- Front lamp housing on the left of a robot's visor. x runs to the tail, y to the left from the middle, z up from the floor.
- Sits on the visor's outer face. In the middle that face stands at x -347 up to z 258, steps back to -331 at z 272 and leans out to -377 at z 382. In plan: crown radius 380, corners 110 to 125, half width 166 to 193.
- A yellow light guide shows in front, 3.5 mm deep. Its outline (y, z): 91,338; 91,272; 131,242; 138,252; 104,277; 104,323; 174,323; 174,338.
- An 8 mm lamp, 10 long, lights it from behind at y 99, z 330; its lead leaves through a hole in the visor.
- A wheel's knuckle turns about x -240, y 132: up to z 254 keep clear of radius 78, beyond y 141 of radius 100; up to z 286 of radius 46. The side shell begins at x -270.
- Splash and shoe knocks; 40 a year.

The back must match a faceted, curved visor, and the front carries a fine groove. Forty a year won't pay for a mould, so it is printed in resin, which holds both surfaces, and painted.

The back is the visor's own outer shape, so the pod beds on it wherever the two meet. The front is a calmer surface. Carried on to the middle, it would run from x -356 at the foot to -379 at the top, z 348. It bridges the visor's step, where the pod is thickest.

The groove follows the guide's outline with 0.2 mm of play and is 3.5 mm deep. An 8.1 mm hole for the lamp runs through to the visor's lead hole. It opens into the guide's upper corner, where the two bars meet, so one lamp feeds both.

Low down, the knuckle decides the shape. Beyond y 141 its sweep reaches past the front face, so the pod's skirt ends there. Nearer the middle it is hollowed to the 78 mm radius. At the foot this hollow would break through the front of a full skirt: up to z 229 the outer edge, at y 138 to 141, would run out to nothing, and a shoe would chip it. So the skirt's corner is cut off along a line from y 134, z 219 to y 141, z 240; that leaves the edge over 2 mm thick and stays clear of the groove.

The part in CadQuery (millimetres):

```python
"""Left lamp pod. Drawn at +y with the brief's figures, then mirrored: in the finished solid the left is at -y."""

from math import atan2, cos, hypot, radians, sin, sqrt, tan
import cadquery as cq

PIVOT_X = 240  # steering and posture axes
STEER_Y = 132
PAN_Z = 163
DECK_Z = 218
BELT_Z = 382
SHELL_FRONT = -270
KNUCKLE_NOTCH_Z = 254
NOSE_CROWN, END_DRAFT = 380, 2
VISOR = [(DECK_Z + 0.5, -347, 166, 110), (258, -346, 166, 110), (266, -336, 166, 110), (272, -331, 166, 110), (BELT_Z, -377, 193, 125)]
VISOR_BACK = -160
POD = [(DECK_Z + 1, -356, 170, 108), (269, -366, 178, 112), (348, -379, 192, 120)]
POD_FRONT_VIEW = [(104, DECK_Z + 1), (134, DECK_Z + 1), (142, 243), (200, 243), (200, 348), (85, 348), (84, 269)]  # the skirt's corner is cut off where the knuckle's hollow would thin it to nothing
GUIDE = [(91, 338, 5), (91, 272, 6), (131, 242, 3), (138, 252, 3), (104, 277, 3), (104, 323, 2), (174, 323, 4), (174, 338, 7)]
POD_LAMP = (99, 330)
POD_SKIRT = (141, 78)
SWEEP_R = 100  # room of the knuckle round its steering axis
PILOT = 2
FLANGE_D = 88
OUTPUT_Z = 22
CAN_FLANGE = 4
KNUCKLE_Z = 240
KNUCKLE_T = 10
STEER_Z = KNUCKLE_Z + KNUCKLE_T - PILOT + OUTPUT_Z
BEAM_Z, BEAM_T = STEER_Z + CAN_FLANGE, 10
CAGE_Z = BEAM_Z + BEAM_T
BARREL_SEAT = 8.1  # for lamps and sensors of 8 across


def end_plan(z, tip, half, corner, back):
    """Level outline of the nose: a crown, two corners and sides that open toward back."""
    lean = radians(END_DRAFT)
    centre_y = half - corner * cos(lean)
    centre_x = tip + NOSE_CROWN - sqrt((NOSE_CROWN - corner) ** 2 - centre_y ** 2)
    turn = atan2(centre_y, tip + NOSE_CROWN - centre_x)
    square = radians(90) - lean
    middle = (square + turn) / 2

    def shoulder(a, side):
        return (centre_x - corner * cos(a), side * (centre_y + corner * sin(a)))

    def foot(side):
        return (back, side * (half + abs(back - shoulder(square, 1)[0]) * tan(lean)))

    return (
        cq.Workplane("XY", origin=(0, 0, z))
        .moveTo(*foot(-1))
        .lineTo(*shoulder(square, -1))
        .threePointArc(shoulder(middle, -1), shoulder(turn, -1))
        .threePointArc((tip, 0), shoulder(turn, 1))
        .threePointArc(shoulder(middle, 1), shoulder(square, 1))
        .lineTo(*foot(1))
        .close()
        .val()
    )


def end_body(levels, back, wall=0, past=0):
    """The faceted solid through levels, or the room a wall inside it; past runs it on above and below."""

    def onward(a, b):
        return tuple(p + (p - q) * past / abs(a[0] - b[0]) for p, q in zip(a, b))

    levels = [onward(levels[0], levels[1]), *levels[1:-1], onward(levels[-1], levels[-2])]
    rows = []
    for k, (z, tip, half, corner) in enumerate(levels):
        facets = [(levels[i], levels[i + 1]) for i in (max(k - 1, 0), min(k, len(levels) - 2))]
        front = [(a[1] - b[1]) / (b[0] - a[0]) for a, b in facets]
        side = [(b[2] - a[2]) / (b[0] - a[0]) for a, b in facets]
        dz = 0 if abs(front[0] - front[1]) < 1e-6 else wall * (hypot(1, front[0]) - hypot(1, front[1])) / (front[0] - front[1])
        narrower = sum(wall * hypot(1, s) - s * dz for s in side) / 2
        rows.append(end_plan(z + dz, tip + wall * hypot(1, front[0]) - front[0] * dz, half - narrower, corner - wall, back))
    return cq.Workplane(obj=cq.Solid.makeLoft(rows, True))


def guide_prism(grow):
    prism = cq.Workplane("YZ", origin=(-390, 0, 0)).polyline([(y, z) for y, z, _ in GUIDE]).close().extrude(110)
    for y, z, radius in GUIDE:
        prism = prism.edges(cq.selectors.NearestToPointSelector((-335, y, z))).fillet(radius)
    return prism.faces("<X").wires().toPending().offset2D(grow).extrude(110, combine=False)


def pod_body(wall=0):
    return end_body(POD, -200, wall, past=int(bool(wall)))


def steering_room(radius, top):
    """A cylinder round the steering axis, from PAN_Z up to top."""
    return cq.Workplane("XY", origin=(-PIVOT_X, STEER_Y, PAN_Z)).circle(radius).extrude(top - PAN_Z)


GUIDE_DEPTH = 3.5

front_view = cq.Workplane("YZ", origin=(SHELL_FRONT - 1.5, 0, 0)).polyline(POD_FRONT_VIEW).close().extrude(-130)
outer_side = cq.Workplane("XY").box(400, 300 - POD_SKIRT[0], 300, centered=False).translate((-400, POD_SKIRT[0], 0))
lamp_seat = cq.Workplane("YZ", origin=(-380, *POD_LAMP)).circle(BARREL_SEAT / 2).extrude(50)

pod = (
    pod_body()
    .intersect(front_view)
    .cut(end_body(VISOR, VISOR_BACK))
    .cut(steering_room(SWEEP_R, KNUCKLE_NOTCH_Z).intersect(outer_side))
    .cut(steering_room(POD_SKIRT[1], KNUCKLE_NOTCH_Z))
    .cut(steering_room((FLANGE_D + 4) / 2, CAGE_Z + 2))
    .cut(guide_prism(0.2).cut(pod_body(GUIDE_DEPTH)))
    .cut(lamp_seat)
)

result = pod.mirror("XZ")
```
